The base of a robot thumb swings 90° about an upright 2.99 mm shaft, between bracket arms at 33.65 and 58.35 mm above the wrist face. The swing cylinder's eye, 7 mm wide, pushes at 50 mm height on a pin 4.9 mm inward and 4.9 mm to the back of the shaft, with 230 N when the thumb's tip holds 15 N. The other points lie in the thumb's mid-plane, given as distance out from the shaft and height. The thumb bends about a 2.99 mm cross shaft at 51.7 and 84.2 mm, in a fork 8 mm wide. The bend cylinder, 12 mm thick, is pinned at 8 and 39.6 mm by a tail fork with a 5.2 mm gap, and points to 46.7 and 94.9 mm. A ball link 3.2 mm wide starts at 56.7 and 89.8 mm, and two covers fix to the sides. 200 a year.

Two shafts, two cylinders and a link all meet here, so their holes must keep their places to each other. One milled piece does that; 7075-T6 suits its thin walls.

The hub is 10 mm square and 23.6 mm long. One 5 mm bore runs right through it, so the bronze bushes at its ends are in line. Its crank ears leave a 7.4 mm notch for the rod's eye and are 3.3 mm thick each, so 230 N bears with about 19 MPa.

From the hub, a spine runs under the bend cylinder with 0.6 mm of room and rises to the cross shaft. It is 7 mm thick there, which with two 0.4 mm bush flanges leaves 0.2 mm of float in the fork. At the cylinder's tail it thins to 5 mm to enter the tail fork.

A 3.6 mm slot lets the ball link swing. Two M1.6 holes through the spine serve the covers on both sides.

The model, in build123d:

```python
"""Thumb carrier."""

import math
from build123d import *

PIN_D = 2.0
LEAD_IN, CORNER_R = 0.3, 1.6                # chamfer at a mouth; inside corner that a 3 mm cutter leaves
SAW_D = 25
POST_W = 5
POST_R = 2.6
CASE_T = 12
TAIL_R = 2.5
SWING_CRANK = (-4.9, -4.9)
SWING_Z = 50
PIVOT = (51.7, 84.2)
THUMB_LEAN = 30
BASE_LEAN = 41
BEND_TAIL = (8, 39.6)
BEND_CRANK = (11.8, 145)
HUB_W, HUB_Z, ARM_W, ARM_FROM, HEAD_R, SPINE_OUT = 10, (34.2, 57.8), 7, 17, 5.5, 7.4
SWING_LUG_R, SWING_LUG_H, LUG_RELIEF_D, NOTCH_H, NOTCH_X = 2.4, 14, 4, 7.4, -2.2
THUMB_BUSH_D = 5
BALL_ROOM = 3
BALL_GROUND = (7.5, 78)
BALL_SLOT = 3.6
BALL_EAR_R = 2.3
COVER_SCREWS = ((-9.8, 5.6), (-44, 4.3))
CUT = Mode.SUBTRACT


def polar(radius, angle, about=(0, 0)):
    return (about[0] + radius * math.cos(math.radians(angle)), about[1] + radius * math.sin(math.radians(angle)))


def heading(a, b):
    return math.degrees(math.atan2(b[1] - a[1], b[0] - a[0]))


BEND_PIN = polar(BEND_CRANK[0], BEND_CRANK[1] - THUMB_LEAN, PIVOT)
BALL_PIN = polar(BALL_GROUND[0], BALL_GROUND[1] - THUMB_LEAN, PIVOT)
BEND_HEADING = heading(BEND_TAIL, BEND_PIN)


def on_base(along, out):
    """A point of the thumb's base, from the pivot: along the base's lean, and out toward its lower edge."""
    return polar(out, -BASE_LEAN, polar(along, 90 - BASE_LEAN, PIVOT))


def on_cylinder(along, out):
    """A point beside the bend cylinder, from its tail pin."""
    return polar(out, BEND_HEADING - 90, polar(along, BEND_HEADING, BEND_TAIL))


def outline(*corners):
    """A face wrapped anticlockwise round circles (x, y, radius): no radius is a sharp corner, a negative one a hollow."""
    rings = [(Vector(c[0], c[1]), c[2] if len(c) > 2 else 0) for c in corners]
    runs = []
    for (a, ra), (b, rb) in zip(rings, rings[1:] + rings[:1]):
        way = math.atan2((b - a).Y, (b - a).X) - math.asin((rb - ra) / (b - a).length)
        out = Vector(math.sin(way), -math.cos(way))
        runs.append((a + out * ra, b + out * rb))
    edges = []
    for (a, b), (c, _) in zip(runs, runs[1:] + runs[:1]):
        edges.append(Edge.make_line(a, b))
        if (c - b).length > 1e-6:
            edges.append(Edge.make_tangent_arc(b, (b - a).normalized(), c))
    return Face(Wire(edges))


def span(u, v, radius=0):
    """A rectangle from u[0] to u[1] and v[0] to v[1]."""
    (a, b), (c, d) = sorted(u), sorted(v)
    return outline((a + radius, c + radius, radius), (b - radius, c + radius, radius), (b - radius, d - radius, radius), (a + radius, d - radius, radius))


def about(width):
    return (-width / 2, width / 2)


def slab(face, axis, start, end):
    """The face, drawn in the other two axes in their order, extruded along that axis."""
    low, high = sorted((start, end))
    plane = {"x": Plane.YZ.offset(low), "y": Plane.XZ.offset(-high), "z": Plane.XY.offset(low)}[axis]
    return Solid.extrude(plane * face, plane.z_dir * (high - low))


def disc(at, d):
    return Pos(*at) * Face(Wire.make_circle(d / 2))


def bores(places, d, axis, start, end):
    return [slab(disc(at, d), axis, start, end) for at in places]


def turned(*points):
    """A profile of (radius, z) revolved about z."""
    return Solid.revolve(Plane.XZ * Face(Wire.make_polygon(points)), 360, Axis.Z)


def reamed(places, d, axis, start, end, lead=LEAD_IN):
    """Through holes with a lead-in at both mouths."""
    r, length = d / 2, end - start
    hole = turned((0, -0.5), (r + lead, -0.5), (r + lead, 0), (r, lead), (r, length - lead), (r + lead, length), (r + lead, length + 0.5), (0, length + 0.5))
    plane = {"x": Plane.YZ.offset(start), "y": Plane.XZ.offset(-end), "z": Plane.XY.offset(start)}[axis]
    return [plane.location * Pos(*at) * hole for at in places]


BALL_SAW = polar(BALL_GROUND[0] - BALL_ROOM + SAW_D / 2, BALL_GROUND[1] - THUMB_LEAN, PIVOT)

low, high = HUB_Z
half, lug, pocket = HUB_W / 2, about(SWING_LUG_H), CASE_T / 2 + 0.6
with BuildPart() as carrier:
    throat = (half + CORNER_R, on_cylinder(POST_R + CORNER_R, -4.7)[1])
    add(slab(outline((-half, low), (16.7, low + 3, 3), (*on_base(-9, SPINE_OUT - 3), 3), (*BALL_PIN, BALL_EAR_R), (*PIVOT, HEAD_R),
                     (*on_cylinder(54, pocket - 3), -3), (*on_cylinder(POST_R + CORNER_R, pocket - CORNER_R), -CORNER_R), (*throat, -CORNER_R), (half, high), (-half, high)), "y", -half, half))
    for side in (-1, 1):
        add(slab(span((ARM_FROM, 70), (0, 100)), "y", side * ARM_W / 2, side * half), mode=CUT)
        add(slab(outline((*BEND_TAIL, TAIL_R + 0.5), (*on_cylinder(4, 0), TAIL_R + 0.5)), "y", side * POST_W / 2, side * half), mode=CUT)
    # Crank ears of the swing cylinder, with the notch for its rod eye
    x, y = SWING_CRANK
    add(slab(outline((x, y, SWING_LUG_R), (1, -half + 0.1), (0, 0), (-half + 0.1, 1)), "z", SWING_Z + lug[0], SWING_Z + lug[1]))
    add(slab(span((-10, NOTCH_X), about(20)), "z", SWING_Z - NOTCH_H / 2, SWING_Z + NOTCH_H / 2), mode=CUT)
    add(bores([SWING_CRANK], LUG_RELIEF_D, "z", low, SWING_Z + lug[0]) + bores([SWING_CRANK], LUG_RELIEF_D, "z", SWING_Z + lug[1], high), mode=CUT)
    add(reamed([SWING_CRANK], PIN_D, "z", SWING_Z + lug[0], SWING_Z + lug[1]), mode=CUT)
    # Seats of the bushes for swing and bend, and the slot for the ball link
    add(reamed([(0, 0)], THUMB_BUSH_D, "z", low, high) + reamed([PIVOT], THUMB_BUSH_D, "y", *about(ARM_W)), mode=CUT)
    add(reamed([BEND_TAIL], PIN_D, "y", *about(POST_W)) + reamed([BALL_PIN], PIN_D, "y", *about(ARM_W)), mode=CUT)
    add(bores([BALL_SAW], SAW_D, "y", *about(BALL_SLOT)), mode=CUT)
    add(bores([on_base(*at) for at in COVER_SCREWS], 1.6, "y", -half, half), mode=CUT)  # M1.6

result = carrier.part
```
